Two tools a year are needed for a progressive die, each to turn down the end of a bracket's narrow arm in 1.2 mm mild steel. With x from the die's exit end, y from the strip's centre line and z from the 12 mm backing plate it stands on, each is centred at y = 77 mm on its side and wipes at x = 128.5 mm; it passes through a fixed punch plate (z = 0 to 28 mm) and a sprung stripper, must reach 7 mm past the strip's near face at z = 93 mm, and has room from x = 115 to 139 mm and y = 56 to 138 mm. Bending pushes it toward the exit with 1.5 kN, in oil, for a million strokes, and a chipped tool must come out through the stripper, plates assembled; the shoe behind may be drilled.

The tool is 93 + 7 = 100 mm tall, and 72 mm stands free of the punch plate. Its section is 13 x 40 mm. With the thrust at the tip, the root sees 1,500 x 72 / (40 x 13² / 6) = 96 MPa, which is low for hardened D2. The tip gives about 1,500 x 72³ / (3 x 210,000 x 7,323) = 0.12 mm, so the wiping gap must be proved at try-out.

The section is the same from end to end, so the tool draws out through the stripper. It is hardened, ground to height and wire-cut to its outline, with 2 mm corners.

Two M6 screws enter from behind. From the face, their heads would need 11 mm recesses, leaving 1 mm walls. An M6 thread in the face takes a puller.

The rim of the tip has a 1.5 mm radius, since the strip is drawn over it.

The part in build123d (millimetres):

```python
"""Wiper insert.

Drawn about its own centre in x and y, which sits in the die at x = 122 and y = 77 on either side. Its back is at z = 0, on the backing plate.
"""

from typing import NamedTuple
from build123d import *

FRONT, REAR = -1, 1
UP = (Align.CENTER, Align.CENTER, Align.MIN)


def on(side, points):
    """Places or corners of the rear side, put on the given side."""
    return [(x, side * y, *radius) for x, y, *radius in points]


def both(*points):
    return on(FRONT, points) + on(REAR, points)


def rectangle(x0, x1, y0, y1):
    return [(x0, y0), (x1, y0), (x1, y1), (x0, y1)]


def rounded(corners, radius):
    """Corners as (x, y, radius); those that name a radius keep it."""
    return [(*corner, radius)[:3] for corner in corners]


TRAVEL = 14
RESERVE = 4  # left behind the strippers at the bottom of the stroke, for sharpening, thick strip or a slug
GAP = TRAVEL + RESERVE
SHOE_T = 45
EDGE = 1
BACKING_T = 12
PUNCH_PLATE_T = 28
STRIPPER_T, PAD_T = 31, 30
FORM_BACKING_Z = SHOE_T
FORM_PLATE_Z = FORM_BACKING_Z + BACKING_T
FORM_PUNCH_Z = FORM_PLATE_Z + PUNCH_PLATE_T
CARRIER_Z = FORM_PUNCH_Z + GAP
PAD_Z = CARRIER_Z + STRIPPER_T
FACE_Z = PAD_Z + PAD_T
WORK_Z = FACE_Z - TRAVEL  # the strip's near face at the bottom of the stroke
REACH = {"offset": 3, "step": 5, "tab": 7, "flange": 12, "wiper": 7}
FORM_H = {tool: WORK_Z + reach - FORM_PLATE_Z for tool, reach in REACH.items()}
FORM_R, NOSE_H, FORM_EDGE_R = 2, 8, 1.5
WIPER = rectangle(-6.5, 6.5, -20, 20)
WIPER_SCREWS = both((0, 11))
THREAD_PITCH = {4: 0.7, 6: 1, 8: 1.25, 10: 1.5, 12: 1.75, 16: 2}
TAP_DRILL = {4: 3.3, 6: 5, 8: 6.8, 10: 8.5, 12: 10.2, 16: 14}


class Holes(NamedTuple):
    """One row of a hole chart."""
    kind: str  # jig (drilled first of all), drill, flat (flat-bottomed), tap, ream, and last wire, sink (both spark-eroded) or grind
    d: float
    at: list
    depth: float = 0  # 0: through
    back: bool = False  # measured from the back


def tapped(m, at, depth, back=False, vented=False):
    return [Holes("drill", TAP_DRILL[m], at, 0 if vented else depth + 3 * THREAD_PITCH[m], back), Holes("tap", m, at, depth, back)]


WIPER_HOLES = tapped(6, WIPER_SCREWS, 16, back=True) + tapped(6, WIPER_SCREWS[:1], 12)  # the thread in the face takes a puller


def outline(corners, gap=0):
    """A polygon with a radius at each corner, grown by a gap."""
    with BuildSketch() as sketch:
        turning = sum(a[0] * b[1] - a[1] * b[0] for a, b in zip(corners, corners[1:] + corners[:1]))
        Polygon(*[corner[:2] for corner in (corners if turning > 0 else corners[::-1])], align=None)
        for x, y, radius in corners:
            fillet(sketch.vertices().sort_by_distance((x, y, 0))[0], radius)
        if gap:
            offset(amount=gap)
    return sketch.sketch


def plate(shape, thickness, chart, openings=(), edge=EDGE):
    """A plate with chamfered rims, the holes of its chart, and shaped openings (corners, gap)."""
    with BuildPart() as piece:
        extrude(shape, thickness, dir=(0, 0, 1))
        if edge:
            chamfer(piece.edges().filter_by(Plane.XY), edge)
        for row in chart:
            depth = row.depth or thickness
            with Locations(*[(x, y, 0 if row.back else thickness - depth) for x, y in row.at]):
                Cylinder(row.d / 2, depth, align=UP, mode=Mode.SUBTRACT)
        for corners, gap in openings:
            extrude(outline(corners, gap), thickness, dir=(0, 0, 1), mode=Mode.SUBTRACT)
    return piece.part


corners = WIPER
height = FORM_H["wiper"]
chart = WIPER_HOLES
nose = ()

with BuildPart() as tool:
    add(plate(outline(rounded(corners, FORM_R)), height, chart, edge=0))
    if nose:
        with BuildSketch(Plane.XY.offset(height)):
            add(outline(rounded(nose, FORM_R)))
        extrude(amount=NOSE_H)
    fillet(tool.faces().sort_by(Axis.Z)[-1].outer_wire().edges(), FORM_EDGE_R)

result = tool.part
```
